- Carries one plastic wheel on the side of a 6 mm steel rail, and keeps it from coming off.
- All lengths are from the rail's face.
- The wheel is 17 mm long over its boss, with a 14 mm bore chamfered 0.5 mm at the ends. It must turn freely.
- An M8 screw runs through the rail and two of these sleeves, one on each side, and clamps them with about 10 kN.
- The rail's hole is 8.5 mm.
- Wheel load: up to 580 N for a moment.
- Gritty sewage, no grease.
- Required: 640 a year.

The screw's clamp load must pass through the sleeve and never through the wheel, so the sleeve is longer than the wheel. Its running length is 17.3 mm, which leaves the wheel 0.3 mm of end play however hard the nut is tightened.

The outside is 13.7 mm, for 0.3 mm of play in the bore. The inside is 8.2 mm, close on the M8 screw. On the rail, the ring between the 8.5 mm hole and the sleeve's 13.1 mm end face has 78 mm², so 10 kN gives about 128 MPa, which 303 stainless carries.

A flange of 17 mm diameter and 1.5 mm thickness holds the wheel on. It overlaps the chamfered bore by 1 mm all round. The total length is 18.8 mm. The part is turned from 303 bar, which cuts freely and resists the sewage. The rail end has a 0.3 mm chamfer to lead it into the wheel.

CAD program (FreeCAD, mm):

```python
"""Wheel sleeve."""

import FreeCAD as App
import Part
from FreeCAD import Vector

WHEEL_W = 16
WHEEL_BOSS = 1
WHEEL_FLOAT = 0.3
SLEEVE_D, SLEEVE_BORE, SLEEVE_FLANGE_D, SLEEVE_FLANGE = 13.7, 8.2, 17, 1.5
SLEEVE_L = WHEEL_BOSS + WHEEL_W + WHEEL_FLOAT + SLEEVE_FLANGE


def half_section(points):
    """The face of (radius, z) points that a turned piece is revolved from."""
    corners = [Vector(r, 0, z) for r, z in points]
    return Part.Face(Part.makePolygon(corners + corners[:1]))


SLEEVE_OUTSIDE = [(SLEEVE_D / 2 - 0.3, 0), (SLEEVE_D / 2, 0.3), (SLEEVE_D / 2, SLEEVE_L - SLEEVE_FLANGE),
                  (SLEEVE_FLANGE_D / 2, SLEEVE_L - SLEEVE_FLANGE), (SLEEVE_FLANGE_D / 2, SLEEVE_L)]

sleeve = half_section([(SLEEVE_BORE / 2, 0), *SLEEVE_OUTSIDE, (SLEEVE_BORE / 2, SLEEVE_L)]).revolve(
    Vector(0, 0, 0), Vector(0, 0, 1), 360)

result = sleeve
Part.show(result)
```
